- Joins a gearmotor's shaft to the driven wheel of a small robot, and holds the end of the wheel's axle in line with that shaft.
- Distances along the axis, from the wheel's mid-plane toward the motor:
  - nylon hub: boss 9 mm across, ending at 12 mm; four spokes 2 mm thick, 90° apart, level with the boss's end; the cup round them is 30 mm wide
  - axle: 4 mm, plain, ends at 25.5 mm
  - motor shaft: 6 mm, begins at 28 mm; a flat 0.5 mm deep runs 11 mm back from its tip
  - gearbox boss: its face is at 41 mm
- Torque 0.35 N·m running, 1 N·m for up to 3 s when stalled, both ways. The wheel carries 15 N.
- Must come apart with a hex key.
- 300 a year.

Two shafts of different size must run true, so this is a turned sleeve with both bores cut in one chucking: 4.05 mm for the axle and 6 mm, 13.5 mm deep, for the motor shaft. It is 12 mm across in 6061-T6, which leaves 3 mm of wall for an M3 thread over the larger bore.

The wheel isn't clamped to its thin axle. A 9.4 mm recess, 3 mm deep, slips over the hub's boss, and two crossed 2.2 mm slots leave four dogs between the spokes. At stall they share 1 N·m/5.35 mm = 187 N. That is 47 N each on 3.9 mm², or 12 MPa on the nylon.

One set screw holds the axle, 12 mm from the wheel's end. The other, at 25 mm, lands on the shaft's flat. Its grip at stall has to be tested. At 31.5 mm long, the sleeve stops 0.5 mm short of the gearbox.

The part in CadQuery (millimetres):

```python
"""Coupling. The wheel's end is at z = 0: four dogs reach over the hub's boss, between its spokes."""

import cadquery as cq

ABOVE = (True, True, False)
HUB_BOSS_D = 9
HUB_RIB = 2
ROD_FIT = 4.05
EDGE = 0.3
COUPLING_D, COUPLING_L = 12, 31.5
DOG_DEPTH = 3
DOG_SLOT = HUB_RIB + 0.2
DOG_BORE = HUB_BOSS_D + 0.4
SHAFT_SEAT = 13.5
COUPLING_SCREWS = (12, 25)  # from the wheel's end: axle, motor shaft
SHAFT_D = 6


def make_sleeve(outside, bore, length, edge=EDGE):
    sleeve = cq.Workplane("XY").circle(outside / 2).circle(bore / 2).extrude(length)
    if edge:
        sleeve = sleeve.edges("%CIRCLE").chamfer(edge)
    return sleeve


screws = (
    cq.Workplane("XZ")
    .pushPoints([(0, z) for z in COUPLING_SCREWS])
    .circle(1.5)  # M3
    .extrude(-COUPLING_D)
)

coupling = (
    make_sleeve(COUPLING_D, ROD_FIT, COUPLING_L)
    .cut(cq.Workplane("XY").circle(DOG_BORE / 2).extrude(DOG_DEPTH))
    .faces(">Z")
    .workplane(origin=(0, 0, COUPLING_L))
    .cskHole(SHAFT_D, SHAFT_D + 2 * EDGE, 90, depth=SHAFT_SEAT)
    .cut(cq.Workplane("XY").box(2 * COUPLING_D, DOG_SLOT, DOG_DEPTH, centered=ABOVE))
    .cut(cq.Workplane("XY").box(DOG_SLOT, 2 * COUPLING_D, DOG_DEPTH, centered=ABOVE))
    .cut(screws)
)

result = coupling
```
